Each end of our pallet shuttle carries a small plate for the unit's number, so that a forklift driver can tell one shuttle from another. The number itself is applied later. The plate lies flat on a painted steel panel, over two M2.5 nuts that are 54 mm apart on a horizontal line. Around the midpoint of those nuts a circle of 70 mm is free; beyond it come the panel's bend and the bumper. The plate carries no load, but it is wiped, scraped by gloves and must stay legible for the shuttle's life. Yearly need: 300.

A plain disc of 62 mm stays inside the free circle and leaves 2.5 mm of metal outside each screw hole. The two holes are 2.9 mm, 54 apart, which also keeps the disc from turning.

I cut it by laser from 1.21 mm stainless 304. Bare stainless has no paint to scrape off, and nothing about the shape needs a tool. Tumbling takes the sharpness off the rim, which gloves and cloths will meet.

CAD program (build123d, mm):

```python
"""Number disc."""

from build123d import *

DISC_D = 62
DISC_T = 1.21
DISC_SCREWS = [(-27, 0), (27, 0)]
CLEAR = {2.5: 2.9, 3: 3.4, 4: 4.5, 5: 5.5, 6: 6.6, 8: 9, 10: 11}
UP = (Align.CENTER, Align.CENTER, Align.MIN)


def step(d, z0, z1, mode=Mode.ADD):
    with Locations((0, 0, z0)):
        Cylinder(d / 2, z1 - z0, align=UP, mode=mode)


with BuildPart() as disc:
    step(DISC_D, 0, DISC_T)
    with Locations(DISC_SCREWS):
        Hole(CLEAR[2.5] / 2)

result = disc.part
```
